Over the flue of a lamp's round head, a cover must keep rain off the flame and let hot fumes out without sending them back toward a control knob behind. Distances are ahead of the head's back face and heights above its axis: the barrel is 61 mm in diameter; the flue is a notch 18 mm long centred at 19.5 mm, cut level at a height of 24.5 mm and so 36 mm across; two 2.1 mm rivet holes lie at 6.5 mm, 35 degrees to each side of the top; and at 35 mm the barrel's rolled front bead leaves a 1 mm slot next to the skin, open to the rear. Nothing may stand higher than 60 mm, and 50,000 are made each year.

The cover sits above a flame and in the rain, so plastic and bare steel are out; it is pressed from 0.5 mm C260, with the openings pierced afterwards.

A saddle 33 mm long and 41 mm wide fits the barrel behind and ahead of the flue. From it a cowl rises to about 43 mm above the axis, well clear of the flame. Its back is closed, so fumes cannot go straight to the knob. They leave through an arch in each side, from 10 to 29.5 mm ahead of the back face. The roof runs on over both arches, but its own side edges are only about 15 to 18 mm from the middle and the flue's are 18.2 mm, so by itself it would let drops fall up to 3 mm inside the flue, beside the flame. An eave is therefore turned outward along the top of each arch, over the flue's whole length and to 19.2 mm from the middle, 1 mm past the flue's edge. It is bent after the piercing, round a 0.5 mm radius that the model leaves sharp.

Only the rear needs rivets. The front edge ends at 35.5 mm and tucks into the bead's slot, which holds it down and hides the raw edge. A low rib across the saddle just behind that edge stiffens it. The cowl's rear corner has a 4.5 mm radius, so the sheet can draw round the punch. The cowl's foot, where the sheet flows over the die, has a 2 mm radius all round, as a sharp foot would tear in the press. An upright front, less than 2 mm high, would have room for only 0.5 mm, so the roof slopes down into the saddle there instead.

The model, in FreeCAD:

```python
"""Hood. x runs forward from 24.5 mm behind the head's back face; z is the height above the head's axis."""

import math

import FreeCAD as App
import Part
from FreeCAD import Vector

T = 0.5  # brass sheet
BODY_R = 30.5
RIVET_HOLE = 2.1
HOOD_ROWS = [(29.7, 15, 43.6), (35, 17, 43.2), (40, 18.8, 41), (45, 19.4, 37.5), (50, 19.4, 34.2), (55, 18, 30)]  # (x, half width, top); the front runs down into the saddle
HOOD_BASE, HOOD_X, HOOD_END, HOOD_WIDTH, HOOD_RIB_X = 22, 27, 60, 41, 57.3  # its end tucks under the bead
HOOD_ARCH = [(34.5, 15), (34.5, 31.5, 0.3), (41, 31.5, 8), (49, 27.5, 10), (54, 26, 0.8), (54, 15)]  # the fumes leave sideways, clear of the knob
EAVE_X, EAVE_END, EAVE_WIDTH = 35, 53, 38.4  # as long as the flue, and 1 mm past each of its sides; bent round 0.5 mm, drawn sharp
FOOT_R = 2  # where the sheet flows over the die
HOOD_RIVET_X, HOOD_RIVET_ANGLE = 31, 35


def nearest_edge(shape, point):
    """The edge whose middle lies nearest to a point."""
    return min(shape.Edges, key=lambda e: e.CenterOfMass.distanceToPoint(point))


def pierce(x, angle, d):
    """A punch for a round hole through the saddle, at an angle from the top."""
    depth = 2 + d / 2
    punch = Part.makeCylinder(d / 2, depth, Vector(x, 0, BODY_R - depth / 2))
    return punch.rotated(Vector(0, 0, 0), Vector(1, 0, 0), -angle)


def ellipse(x, half, height):
    """An upright ellipse across the hood, centred on its base; it starts on its long axis."""
    centre = Vector(x, 0, HOOD_BASE)
    if height > half:
        curve = Part.Ellipse(centre + Vector(0, 0, height), centre + Vector(0, -half, 0), centre)
    else:
        curve = Part.Ellipse(centre + Vector(0, half, 0), centre + Vector(0, 0, height), centre)
    return Part.Wire([curve.toShape()])


def hood_form(grow):
    """What lies under the hood's top face, grown by so much: the cowl, on a saddle that fits the barrel."""
    rows = []
    for k, (x, half, top) in enumerate(HOOD_ROWS):
        x = x - grow * (k == 0) + grow * (k == len(HOOD_ROWS) - 1)
        rows.append(ellipse(x, half + grow, top - HOOD_BASE + 1.1 * grow))
    cowl = Part.makeLoft(rows, True, False, False, 8)  # solid, smooth, open, up to degree 8
    back = min(cowl.Faces, key=lambda f: f.CenterOfMass.x)
    cowl = cowl.makeFillet(4.5 + grow, back.Edges)

    r = BODY_R + T + grow
    rib_r = 1 + grow
    slope = math.atan2(0.8, 1.2)
    rib_y = r + 0.8 - rib_r / math.cos(slope)  # centre of the rib's rounding
    dx, dy = rib_r * math.sin(slope), rib_r * math.cos(slope)
    start = Vector(HOOD_RIB_X - dx, rib_y + dy, 0)
    end = Vector(HOOD_RIB_X + dx, rib_y + dy, 0)
    crest = Part.Arc(start, Vector(HOOD_RIB_X, rib_y + rib_r, 0), end).toShape()
    sides = Part.makePolygon([
        end, Vector(HOOD_RIB_X + 1.2, r, 0), Vector(HOOD_END + 5, r, 0), Vector(HOOD_END + 5, 0, 0),
        Vector(HOOD_X - 5, 0, 0), Vector(HOOD_X - 5, r, 0), Vector(HOOD_RIB_X - 1.2, r, 0), start,
    ])
    section = Part.Face(Part.Wire([crest] + sides.Edges))
    saddle = section.revolve(Vector(0, 0, 0), Vector(1, 0, 0), 360)

    form = saddle.fuse(cowl)
    foot = nearest_edge(form, Vector(HOOD_ROWS[0][0] - grow, 0, r))
    return form.makeFillet(FOOT_R - grow, [foot])  # runs on from the back, all round the cowl


outline = Part.makeBox(HOOD_END - HOOD_X, HOOD_WIDTH, 2 * BODY_R, Vector(HOOD_X, -HOOD_WIDTH / 2, 0))
outline = outline.makeFillet(2.5, [e for e in outline.Edges if e.BoundBox.ZLength > 1])

corners = [Vector(corner[0], -BODY_R, corner[1]) for corner in HOOD_ARCH]
arch = Part.Face(Part.makePolygon(corners + corners[:1])).extrude(Vector(0, 2 * BODY_R, 0))
for x, z, *radius in HOOD_ARCH:
    if radius:
        arch = arch.makeFillet(radius[0], [nearest_edge(arch, Vector(x, 0, z))])

eave = Part.makeBox(EAVE_END - EAVE_X, EAVE_WIDTH, 2 * BODY_R, Vector(EAVE_X, -EAVE_WIDTH / 2, 0))
eave = eave.common(arch.translated(Vector(T / 4, 0, T)))  # leaves the sheet's thickness above the arch, on its slope too

hood = hood_form(0).fuse(eave).cut(hood_form(-T)).common(outline).cut(arch)
for side in (1, -1):
    hood = hood.cut(pierce(HOOD_RIVET_X, side * HOOD_RIVET_ANGLE, RIVET_HOLE))

result = hood
Part.show(result)
```
